At the end of a monitor arm, this piece lets the screen swing on a vertical axis and tilt on a level one. Datum: the vertical axis, at mid-height.

1. The level axis crosses at right angles, 45 mm away.
2. Vertical joint: two bushes are pressed into a 23 mm bore, 8.5 mm deep from each end. Their 1.5 mm flanges must measure 35 mm overall.
3. Level joint: two friction discs, with 5 mm hubs for a 23 mm bore and 3 mm flanges, also 35 mm overall.
4. Both joints sit in forks 33 mm wide, whose backs are 22 mm from the axis. The vertical joint must turn 90° each way in its fork.
5. Screws squeeze the joints with 1.24 and 1.95 kN.
6. Overload: 120 N, 65 mm beyond the level axis.
7. Painted, indoors; 40,000 a year.

Two crossed bores at a fixed distance, 40,000 times a year, point to one die casting in aluminium A380, with the bores reamed afterwards.

The flanges set the barrels' lengths: 32 mm upright and 29 mm level. Both are about 32 mm across, which leaves some 4 mm of wall around the bores and a seat for the flanges.

A neck 29 mm wide and 28 mm high joins them. It is narrow enough to turn about 111° each way before it meets the fork. A solid neck would be a thick lump that casts porous, so it is cored from below, leaving walls and a roof of about 3 mm. The load puts 11 N m on this section, or roughly 11 MPa.

The level barrel and neck have 1.5° of draft from the middle outward, and the core has 2°, so that die and slide come free.

The part in CadQuery (millimetres):

```python
"""Knuckle. An upright barrel for the wrist and a level one for the tilt, joined by a cored neck."""

import cadquery as cq

INCH = 25.4
SLEEVE_D, SLEEVE_L = 1.25 * INCH, 32
SLEEVE_BORE = 23
KNUCKLE_L, NECK_W, NECK_H = 45, 29, 28
KNUCKLE_WALL = 3

r, w = SLEEVE_D / 2, KNUCKLE_WALL

level_barrel = (
    cq.Workplane("XZ", origin=(KNUCKLE_L, 0, 0))
    .circle(r)
    .extrude(NECK_W / 2, taper=1.5)
)
knuckle = (
    cq.Workplane("XZ", origin=(KNUCKLE_L / 2, 0, 0))
    .rect(KNUCKLE_L, NECK_H)
    .extrude(NECK_W / 2, taper=1.5)
    .union(level_barrel)
    .mirror("XZ", union=True)
)

# the neck is cored from below
pocket = (
    cq.Workplane("XY", origin=(KNUCKLE_L / 2, 0, -NECK_H / 2))
    .placeSketch(
        cq.Sketch()
        .rect(KNUCKLE_L - SLEEVE_D - 0.5, NECK_W - 2 * w)
        .vertices()
        .fillet(2.5)
    )
    .extrude(NECK_H - w, taper=2)
    .faces(">Z")
    .edges()
    .fillet(1)
)

upright_barrel = cq.Workplane("XY").circle(r).extrude(SLEEVE_L / 2, both=True)
upright_bore = cq.Workplane("XY").circle(SLEEVE_BORE / 2).extrude(SLEEVE_L, both=True)
level_bore = (
    cq.Workplane("XZ", origin=(KNUCKLE_L, 0, 0))
    .circle(SLEEVE_BORE / 2)
    .extrude(NECK_W, both=True)
)

result = knuckle.cut(pocket).union(upright_barrel).cut(upright_bore).cut(level_bore)
```
